Please design the flange that joins the outlet elbow to the nozzle, so that a dealer can take the nozzle off.

Datum: the joint face. The nozzle's flange is 84 across with four M4 threads on a 74 circle, at 45 degrees to the actuator's side. Its bore is 57.4, with a recess round it of 63.5 x 1.95 for an O-ring, which our face must close. The elbow is 57.15 tube with a 2 mm wall. It will be welded on, and its bend starts 10 mm from the joint face. On the actuator's side a bracket foot, 20 wide, is welded to the back of the flange, 36.6 to 40 mm from the axis.

Water at 0.8 MPa, shut off at the nozzle, pulls the joint apart with 2.5 kN. Spray and road salt outside. The M4 screw heads are 7 across. We build 1,000 cannons a year with one each.

Everything but the four holes is round, so I turn it from 304, like the tube it is welded to, and drill it.

The disc is 84 across to match the nozzle, which also leaves a landing for the bracket's foot. It is 4.5 thick. The pull acts 4.2 mm inside the screw circle, at the collar: 2,530 × 4.2 N mm over a ring section of 695 mm³ is 15 MPa.

A spigot of 57.25, 4 mm long, centres the joint in the 57.4 bore and backs the O-ring from inside. The waterway is 53.15, the same as the tube's, so there is no step.

At the back a collar 3 mm high takes the tube in a 57.55 socket. The tube stands on a shoulder, which sets its depth for welding and leaves 2.5 mm of straight tube before the bend. The collar tapers outside and clears the screw heads by 0.7 mm at its base.

The part in build123d (millimetres):

```python
"""Nozzle flange."""

from math import cos, radians, sin
from build123d import *

UP = (Align.CENTER, Align.CENTER, Align.MIN)
CUT = Mode.SUBTRACT
PIPE_PCD = 88
DOWEL_D = 3
DOWEL_OUT = 2
DOWEL_PLAY = 0.2
SPIGOT_L = 4
SPIGOT_PLAY = 0.15
ELBOW_D = 57.15
TUBE_WALL = 2
COLLAR_H, SOCKET_PLAY = 3, 0.4
NOZZLE_FLANGE_D, NOZZLE_FLANGE_T, NOZZLE_PCD, NOZZLE_SCREWS = 84, 4.5, 74, 4
BODY_BORE = 57.4


def chamfered(outline):
    """(radius, z) corners of a turned outline given as (diameter, z) or (diameter, z, chamfer)."""
    corners, points = [Vector(p[0] / 2, p[1]) for p in outline], []
    for k, (corner, given) in enumerate(zip(corners, outline)):
        neighbours = (corners[k - 1], corners[(k + 1) % len(corners)])
        points += [corner + (n - corner).normalized() * given[2] for n in neighbours] if len(given) > 2 else [corner]
    return [(p.X, p.Y) for p in points]


def turned(outside, inside=None):
    """Half section of a turned piece. Both outlines run toward +z; a solid piece has no inside."""
    inside = inside or [(0, outside[0][1]), (0, outside[-1][1])]
    with BuildSketch(Plane.XZ) as section:
        Polygon(*chamfered(outside + inside[::-1]), align=None)
    return section.sketch


def polar(r, angle):
    return r * cos(radians(angle)), r * sin(radians(angle))


CLEARANCE = {4: 4.5, 5: 5.5, 6: 6.6, 8: 9}
DOWEL_AT = (PIPE_PCD / 2, 0)


def flange_outline(d, t, spigot, tube, bore):
    """A socket-weld flange: its joint face at z = 0, the spigot below, the collar for the tube above."""
    socket = tube + SOCKET_PLAY
    outside = [(spigot - SPIGOT_PLAY, -SPIGOT_L, 0.4), (spigot - SPIGOT_PLAY, 0), (d, 0, 0.3), (d, t, 0.5), (socket + 8, t), (socket + 2, t + COLLAR_H)]
    inside = [(bore, -SPIGOT_L), (bore, -SPIGOT_L + 1), (tube - 2 * TUBE_WALL, t), (socket, t), (socket, t + COLLAR_H, 0.3)]
    return outside, inside


NOZZLE_FLANGE = flange_outline(NOZZLE_FLANGE_D, NOZZLE_FLANGE_T, BODY_BORE, ELBOW_D, ELBOW_D - 2 * TUBE_WALL)
NOZZLE_HOLES = [polar(NOZZLE_PCD / 2, (k + 0.5) * 360 / NOZZLE_SCREWS) for k in range(NOZZLE_SCREWS)]
outline = NOZZLE_FLANGE
holes = NOZZLE_HOLES
screw = 4
dowel = False

with BuildPart() as flange:
    revolve(turned(*outline), Axis.Z)
    with Locations(*holes):
        Hole(CLEARANCE[screw] / 2)
    if dowel:
        with Locations(DOWEL_AT):
            Cylinder((DOWEL_D + DOWEL_PLAY) / 2, DOWEL_OUT + 0.5, align=UP, mode=CUT)

result = flange.part
```
